Two flat lithium polymer cells lie stacked in a drone's battery case and must not rattle, though they swell with age. Their top face is 32.4 mm wide and 87.5 mm long, with its long edges rounded to 2 mm, and the case's lid lies 2.1 mm above it. One pad goes near each end of the upper cell, within 15 mm of that end, since the middle swells most and must stay free; at the rear, the last 3.5 mm is taken up by a rib of the lid. The pad has to stay in place while the lid is fitted, and press gently from 0 to 40 °C. 100,000 pads a year.

The pad has to fill a 2.1 mm gap and keep pressing, yet give way when the cell grows. Soft foam 3 mm thick does both: closing the lid squeezes it by 0.9 mm, or 30%.

It measures 24 x 8 mm. The 24 mm spans most of the cell's width but stays clear of the rounded edges. The 8 mm fits the end zone, even at the rear, where 11.5 mm is left in front of the lid's rib. The middle of the cell is left bare.

The foam comes as self-adhesive strip, so the pad stays on the cell until the lid is on. A steel-rule die cuts it in one stroke. Corners of 3 mm radius are less likely to lift than sharp ones. The shape is the same either way round, so it may be turned end for end. It can still be stuck on lengthwise, and would then reach at least 9 mm past the 15 mm end zone, so a card template laid on the cell has to show the place and direction of both pads.

The part in FreeCAD (millimetres):

```python
"""Cell pad."""

import FreeCAD as App
import Part
from FreeCAD import Vector

PAD_SIZE = (24, 8)
PAD_T = 3.0

foam = Part.makeBox(PAD_SIZE[0], PAD_SIZE[1], PAD_T, Vector(-PAD_SIZE[0] / 2, -PAD_SIZE[1] / 2, 0))
corners = [e for e in foam.Edges if e.BoundBox.ZLength > PAD_T / 2]
foam = foam.makeFillet(3, corners)

result = foam
Part.show(result)
```
